Two long compression springs work one inside the other in a robot's balancer, wound in opposite directions. Something must keep them straight and apart.
- Outer spring: 140 inside, 176 outside, up to about 10 kN.
- Inner neighbour: 128 outside.
- Both work between a front plate and a piston. Measured from the plate, the piston's nearest step comes as close as 374 mm, and its face moves away to 623 mm.
- At the plate the barrel has a recess 188 across, with 3 mm of depth left under the plate.
- The coils rub in grease, thousands of times a week, and must not be scored.
- 300 a year. The guide has to stay in place without extra hardware.

Between the springs there are only 6 mm on each side. A tube with a 3 mm wall, 137 outside and 131 inside, leaves 1.5 mm to each of them. They can bow no further than that, and they can't touch each other.

I use acetal because it slides on greased steel and doesn't score the wire, as a steel tube could. It is turned from tube stock; 300 a year don't justify a mould of this length.

Length is a compromise. At 350 mm the tube ends 24 mm before the piston's nearest position. With the springs at their longest, about 270 mm stand free. Buckling goes by the unloaded length. The outer spring is 920 mm long unloaded and the inner one 1010, so the free pieces count as about 405 and 440 mm, or 2.6 and 3.8 times their mean coil diameters of 158 and 115. The tube keeps one end of each piece straight and the piston's flat seat the other, and a spring held like that doesn't buckle below about 5 times.

A flange 187.6 across and 3 thick fills the recess, where the front plate traps it. The outer spring sits on it and presses with little more than 1 MPa. The free end tapers over its last 12 mm, so a coil slides on and doesn't catch.

CAD program (CadQuery, mm):

```python
"""Outer spring guide."""

import cadquery as cq

BARREL_SEAT = 188
OUTER_SPRING_FRONT = 3

# outer guide
d = 137
bore = 131
length = 350
flange = BARREL_SEAT - 0.4  # the front plate traps its flange in the barrel's seat

EDGE = 0.5  # chamfer on the ends of turned diameters

# The flange lies under the spring, and the free end tapers, so that no coil catches on it.
line = [
    (flange / 2 - EDGE, 0),
    (flange / 2, EDGE),
    (flange / 2, OUTER_SPRING_FRONT - EDGE),
    (flange / 2 - EDGE, OUTER_SPRING_FRONT),
    (d / 2, OUTER_SPRING_FRONT),
    (d / 2, length - 12),
    (d / 2 - 1.2, length),
]
bore_line = [
    (bore / 2 + EDGE, 0),
    (bore / 2, EDGE),
    (bore / 2, length - EDGE),
    (bore / 2 + EDGE, length),
]

result = (
    cq.Workplane("XZ")
    .polyline(line + bore_line[::-1])
    .close()
    .revolve(360, (0, 0), (0, 1))
)
```
